A column on the robot's roof carries its sensors and the operator's console. Please design the foot that spreads the column's load into the roof frame. Datum: centre of the roof; x left, y rearward.

- Column: 40 mm square aluminium tube, closed at the top, standing at (0, 15). It becomes one piece with the foot. Any water inside must get out downward; the roof has a 10 mm hole there.
- Roof: 2 mm plastic sheet over two cross tubes, 30 mm wide, at y = ±62, with M6 bolts at x = ±60.
- Cable grommets stand in the roof at (±110, 0), with 46 mm lips. Leads are changed through them.
- Solar panels begin at y = ±114.

Someone leaning on the console presses down with 200 N, about 240 mm behind the column. Rain and sun. We need three a year.

The lean makes about 200 x 0.24 = 48 N m at the column's foot, and the plate must carry it to bolts 124 mm apart. I use 4 mm 6061-T6, laser cut, welded to the column and then powder coated black. I estimate 73 MPa in the plate, still to be tested, against the 115 MPa that the alloy keeps beside a seam.

The plate is 320 x 170 mm. That covers both cross tubes, so it presses on the soft roof sheet where metal lies beneath, and it stays 29 mm clear of the panels. Its corners are rounded to 12 mm.

Four 6.6 mm holes take the bolts. Two 54 mm holes clear the grommets' lips by 4 mm all round, so a grommet can be pulled with the head in place. An 8 mm hole in the middle of the column's foot drains it into the hole in the roof.

The model, in build123d:

```python
"""Head base."""

from build123d import *

CLEAR = {3: 3.4, 4: 4.5, 5: 5.5, 6: 6.6, 8: 9, 10: 11}


def corners(x, y):
    return [(x, y), (-x, y), (-x, -y), (x, -y)]


GROMMET_HOLE = 40
HEAD_BOLTS = corners(60, 62)
CROWN_GROMMETS = [(110, 0), (-110, 0)]
BOX_BACK = -8
BASE_SIZE, BASE_T, BRACKET_T = (320, 170), 4, 3
COLUMN = 40
COLUMN_Y = BOX_BACK + BRACKET_T + COLUMN / 2
COLUMN_DRAIN, COLUMN_DRAIN_D = [(0, COLUMN_Y)], 8  # through the base, over the 10 mm hole in the roof

with BuildPart() as base:
    with BuildSketch():
        RectangleRounded(*BASE_SIZE, 12)
        for places, d in ((HEAD_BOLTS, CLEAR[6]), (CROWN_GROMMETS, GROMMET_HOLE + 14), (COLUMN_DRAIN, COLUMN_DRAIN_D)):
            with Locations(*places):
                Circle(d / 2, mode=Mode.SUBTRACT)
    extrude(amount=BASE_T)

result = base.part
```
